A guide roller of a pallet shuttle hangs on an arm that swings down by 60 degrees at each change of direction, and back again. The arm needs a bearing on its pivot.

- Pivot: a fixed steel pin, 15.98 mm across.
- Along the pin, a chassis plate and a clip leave 50 mm between them.
- Arm: hard steel, 20 thick, with a 20 mm bore. Its middle must stay midway between plate and clip, so that it meets its roller and drive pin.
- Load: the roller's 1 kN side push acts 93 below the pivot, and is held by a pin at a 25 mm lever. Together they bring about 3.9 kN to the pivot.
- It works from -30 to +45 °C, and may be short of grease.
- Needed: 800 a year.

The swing is slow and short, so a plain bush is enough. Phosphor bronze runs on steel with little grease, and doesn't seize when it runs dry for a while.

The bush is much longer than the arm is thick. At 49.5 mm it fills the space on the pin with 0.5 to spare, so it also holds the arm midway without separate spacers. The length steadies the arm against tipping, but doesn't spread the load: the bore is narrowest where the arm grips the bush, and those 20 mm bear on the pin. The pressure there is 3,900 / (16 x 20) = 12 MPa, which phosphor bronze bears in so slow a swing.

Its outside is 20.05, a press fit in the arm, so the movement takes place on the pin and not in the arm's bore. Pressing closes the bore by about 0.05 within the arm. It is therefore turned to 16.1, and keeps 0.07 of play there, and 0.12 in the ends that stand out. Chamfers of 0.5 lead it in. It is turned and parted off the bar.

CAD program (CadQuery, mm):

```python
"""Arm bush."""

import cadquery as cq

ARM_BUSH_D = 20
PIVOT_D = 16
PIVOT_L = 50

bore = PIVOT_D + 0.1
outside = ARM_BUSH_D + 0.05
length = PIVOT_L - 0.5
edge = 0.5

result = (
    cq.Workplane("XY")
    .circle(outside / 2)
    .circle(bore / 2)
    .extrude(length)
    .edges("%CIRCLE")
    .chamfer(edge)
)
```
